We need the shield that closes the fan end of a 1.1 kW motor and holds its rear bearing. Positions count from its joint with the aluminium housing.

- Housing: bore 119 H7, four M6 threads on a 140 mm circle.
- Bearing 6303, 47 x 14 mm, from 6 mm in front to 8 mm behind. Its outer ring slides 0.1 mm against a wave washer, 2.2 mm high, 90 N.
- Radial load: 500 N x 41 / 156 = 131 N, any direction. The rotor's air gap is 0.3 mm.
- Shaft seal 17 x 30 x 7 mm, IP55.
- Cowl: 154.4 mm inside, radial M5 screws 7 mm behind, 6 degrees anticlockwise of each bolt seen from the fan. Air leaves between cowl and shield; a 12 mm finger must not enter.
- Room: fan 23 mm behind; winding, 79 to 111 mm across, 2.7 mm in front; rotor 11 mm in front.

20,000 a year.

With a 0.3 mm air gap, bearing pocket and register must share one axis. Both are turned in one chucking, held on a 98 mm ring cast on the back. The register is 118.99 mm across, which leaves 0.005 mm of play a side.

Die-cast A380 suits 20,000 a year and grows with the aluminium housing, so the register keeps its fit. The web is 3.5 mm thick, with eight ribs inside from hub to rim.

The pocket is 47.01 mm across, so the outer ring can slide. Its floor lies 8 + 2.2 = 10.2 mm behind the joint, for bearing and washer. Behind it the seal is pressed against a shoulder 2.5 mm wide.

Between the ears the rim is 132 mm across. That leaves the air (154.4 - 132) / 2 = 11.2 mm, less than the finger.

Four ears, 12.5 mm thick, take the housing bolts. Each is widened to one side, so that the cowl screw's thread fits beside the bolt.

The part in build123d (millimetres):

```python
"""Rear shield."""

from math import radians, tan
from build123d import *

DRAFT, STOCK = 1.5, 0.5
SLOPE = tan(radians(DRAFT))
PITCH = {4: 0.7, 5: 0.8, 6: 1}
PLAY = 0.005  # a side, off the shields' registers: H7/j6
BAND_R = 66
REAR_BORE_R = 59.5
REGISTER_H = 4
LUG_W = 14.5
BOLT_R = 70
EAR_T = 12.5
RIM_T = 4
BEARING_R, BEARING_W, HUB_R, WEB_T, SEAL_W = 23.5, 14, 28, 3.5, 7
REAR_BEARING = -6
REAR_SEAL = 12
REAR_SEAL_R = 15
REAR_HUB_END = -8
POCKET_R = BEARING_R + 0.005
SEAL_LEAD, SEAL_SHOULDER, CHUCK_R = 1, 2.5, 49
REAR_NOSE = REAR_SEAL + SEAL_W + SEAL_LEAD
WAVE_H = 2.2
WAVE_FLOOR = REAR_BEARING + BEARING_W + WAVE_H
COWL_R = 78
COWL_T = 0.8
COWL_SCREW_Z, COWL_SCREW_TURN, COWL_TAP, COWL_SEAT_R = 7, 6, 8.5, COWL_R - COWL_T - 0.2


def outline(*corners):
    """A polygon; a third number at a corner is its radius."""
    with BuildSketch() as sketch:
        Polygon(*[corner[:2] for corner in corners], align=None)
        for u, v, *radius in corners:
            if radius:
                fillet(sketch.vertices().sort_by_distance((u, v, 0))[0], *radius)
    return sketch.sketch


def revolved(*corners):
    with BuildPart() as body:
        with BuildSketch(Plane.XZ):
            add(outline(*corners))
        revolve(axis=Axis.Z)
    return body.part


def drafted(length, width, root, top, radius=0):
    """A block that stands from z = root to top, where it measures length x width."""
    grow = (top - root) * SLOPE
    with BuildPart() as block:
        with BuildSketch(Plane.XY.offset(root)) as base:
            Rectangle(length + 2 * grow, width + 2 * grow)
            if radius:
                fillet(base.vertices(), radius + grow)
        extrude(amount=top - root, taper=DRAFT)
    return block.part


def tapped(d, depth):
    """A blind thread, down from z = 0; the drill goes 1.6 pitches further."""
    core, floor = (d - PITCH[d]) / 2, depth + 1.6 * PITCH[d]
    return revolved((0, 0), (d / 2, 0), (d / 2, -depth), (core, -depth), (core, -floor), (0, -floor - 0.6 * core))


def circle_of(count, radius, z=0, start=0):
    return [Rot(0, 0, start + k * 360 / count) * Pos(radius, 0, z) for k in range(count)]


FLIP = Rot(180, 0, 0)
COWL_HOLES = [place * Rot(0, 90, 0) for place in circle_of(4, COWL_SEAT_R, COWL_SCREW_Z, COWL_SCREW_TURN)]
REAR_REGISTER = [(REAR_BORE_R - PLAY - 0.5, -REGISTER_H), (REAR_BORE_R - PLAY, 0.5 - REGISTER_H), (REAR_BORE_R - PLAY, 0),
                 (COWL_SEAT_R, 0), (COWL_SEAT_R, EAR_T + 1)]
REAR_BORE = [(BEARING_R + 0.5, REAR_HUB_END), (POCKET_R, REAR_HUB_END + 0.5), (POCKET_R, WAVE_FLOOR), (REAR_SEAL_R - SEAL_SHOULDER, WAVE_FLOOR)]
CHUCK_RING = [(CHUCK_R - 0.5, REAR_NOSE), (CHUCK_R, REAR_NOSE - 0.5), (CHUCK_R, REAR_NOSE - 5.5), (CHUCK_R + 2, REAR_NOSE - 5.5)]


def seal_seat(r, mouth, way):
    """A 20 degree lead-in, the bore, and the shoulder that the seal is pressed against."""
    floor = mouth + way * (SEAL_LEAD + SEAL_W)
    return [(r + SEAL_LEAD * tan(radians(20)), mouth), (r, mouth + way * SEAL_LEAD), (r, floor), (r - SEAL_SHOULDER, floor)]


def cored_seat(r, mouth, way, inside):
    """That seat as cast, from the inner end of its throat outward."""
    floor = mouth + way * (SEAL_LEAD + SEAL_W - STOCK)
    return [(r - SEAL_SHOULDER, inside), (r - SEAL_SHOULDER, floor), (r - 0.7, floor), (r - 0.3, mouth)]


REAR_SEAT = (REAR_SEAL_R, REAR_NOSE, -1)


def bored(contour):
    return revolved((0, contour[0][1]), *contour, (0, contour[-1][1]))


def skimmed(contour, toward):
    """The stock outside a turned contour, on the side where the tool comes from."""
    (r, z), last = contour[0], contour[-1][1]
    return revolved((r - 10, z + 2 * toward), (r - 10, z), *contour, (90, last), (90, z + 2 * toward))


def ear_hole():
    """Cast to size for an M6 bolt, down from the joint face."""
    return revolved((0, STOCK), (3.8, STOCK), (3.4, -EAR_T), (0, -EAR_T))


def rear_shield_casting():
    """It lies under the cowl. Each ear is widened to one side for a cowl screw, and a ring on the back is for the chuck"""
    register, back = REAR_BORE_R + STOCK, WAVE_FLOOR + WEB_T + 0.3
    with BuildPart() as shield:
        with PolarLocations(BOLT_R, 4):
            add(drafted(24, LUG_W + 5, -STOCK, EAR_T, 1).moved(Pos(0, 3, 0)))
        add(revolved((register, -STOCK), (COWL_SEAT_R + 0.7, -STOCK), (COWL_SEAT_R + 0.4, EAR_T), (register - 1, EAR_T)), mode=Mode.INTERSECT)
        add(revolved(*cored_seat(*REAR_SEAT, WAVE_FLOOR - STOCK), (REAR_SEAL_R + 3.5, REAR_NOSE, 1), (REAR_SEAL_R + 3.8, back, 1),
                     (CHUCK_R - 3.3, back, 1), (CHUCK_R - 3, REAR_NOSE, 1), (CHUCK_R + 0.4, REAR_NOSE), (CHUCK_R + 0.6, back, 1), (register + 0.5, back, 1.4), (register + 1, RIM_T, 1),
                     (BAND_R - 0.1, RIM_T, 1), (BAND_R, -STOCK), (register, -STOCK), (register - 0.1, -REGISTER_H - STOCK), (register - 3, -REGISTER_H - STOCK),
                     (register - 3.5, back - WEB_T, 2), (HUB_R + 0.5, back - WEB_T, 1.5), (HUB_R, REAR_HUB_END, 1), (BEARING_R - 0.3, REAR_HUB_END),
                     (BEARING_R - 0.7, WAVE_FLOOR - STOCK)))
        with Locations(*[place * FLIP for place in circle_of(8, (HUB_R + REAR_BORE_R) / 2 - 1.5)]):
            add(drafted(31, 2.5, 1 - back, -4))
        with Locations(*[place * FLIP for place in circle_of(4, BOLT_R)]):
            add([ear_hole(), drafted(3, LUG_W - 1, -EAR_T, -RIM_T, 1).moved(Pos(-7.4, -3, 0))], mode=Mode.SUBTRACT)
    return shield.part


with BuildPart() as shield:
    add(rear_shield_casting())
    add([bored(REAR_BORE), bored(seal_seat(*REAR_SEAT)), skimmed(REAR_REGISTER, -1), skimmed(CHUCK_RING, 1)], mode=Mode.SUBTRACT)
    with Locations(*COWL_HOLES):
        add(tapped(5, COWL_TAP), mode=Mode.SUBTRACT)

result = shield.part
```
